Here a float's needle shuts off the petrol entering a carburetor's bowl. The datum is a machined aluminium boss face, 11 mm across, with a 7 mm H7 hole 8.1 mm deep and a 3 mm supply passage beyond. The needle's body is 3.5 mm square with corners on a 4.5 mm circle, and lifts 1.1 mm. Its rubber cone, 0.6 to 3.4 mm across, must close about 5.5 mm inside the face, and this depth sets the fuel level. The float presses with about 0.09 N against 10 kPa of fuel; when open, 1.5 mL/s must pass at 0.2 m of head. The float comes within 4 mm of the face. 200,000 a year, one each.

Two limits fix the hole. At 10 kPa a 3.5 mm hole would push back with 0.096 N and beat the float. At 0.2 m of head a 1.2 mm hole passes only 0.6 × 1.13 × 1.98 = 1.3 mL/s. A 2 mm hole needs 0.031 N and passes 3.7 mL/s.

The piece is turned from brass bar. The guide and the hole are bored in one chucking, so the cone meets the edge squarely.

An 8.8 mm flange, 1.5 mm thick, stops on the boss face. With a guide 7 mm deep from the flange's outer side, the sealing edge lies 5.5 mm inside the face, however hard the piece is pressed. The 4.6 mm guide leaves 0.05 mm at each of the needle's corners, and fuel runs along its flats. The shank is 7.04 mm, a press fit, with a lead-in and a ring groove.

The part in FreeCAD (millimetres):

```python
"""Needle seat. z = 0 is the flange's outer side, 1.5 mm outside the boss face, and z runs into the hole."""

import FreeCAD as App
import Part
from FreeCAD import Vector

SEAT_D, SEAT_LENGTH, SEAT_FLANGE, SEAT_LAND, SEAT_ORIFICE, SEAT_GUIDE = 7, 8.8, (8.8, 1.5), 1.8, 2, 4.6


def tight(d):
    """The radius that is a press fit in a reamed hole."""
    return (d + (0.028 if d < 6 else 0.04)) / 2


r, start, end = SEAT_D / 2 - 0.15, 7.2, 7.2 + 0.7

profile = [
    (SEAT_GUIDE / 2 + 0.4, 0),
    (SEAT_FLANGE[0] / 2, 0),
    (SEAT_FLANGE[0] / 2, SEAT_FLANGE[1]),
    (tight(SEAT_D), SEAT_FLANGE[1]),
    (tight(SEAT_D), start),
    (r, start),
    (r, end),
    (tight(SEAT_D), end),
    (tight(SEAT_D), SEAT_LENGTH - 0.4),
    (SEAT_D / 2 - 0.2, SEAT_LENGTH),
    (SEAT_ORIFICE / 2, SEAT_LENGTH),
    (SEAT_ORIFICE / 2, SEAT_LENGTH - SEAT_LAND),
    (SEAT_GUIDE / 2, SEAT_LENGTH - SEAT_LAND),
    (SEAT_GUIDE / 2, 0.4),
]

wire = Part.makePolygon([Vector(x, 0, z) for x, z in profile + profile[:1]])
result = Part.Face(wire).revolve(Vector(0, 0, 0), Vector(0, 0, 1), 360)
Part.show(result)
```
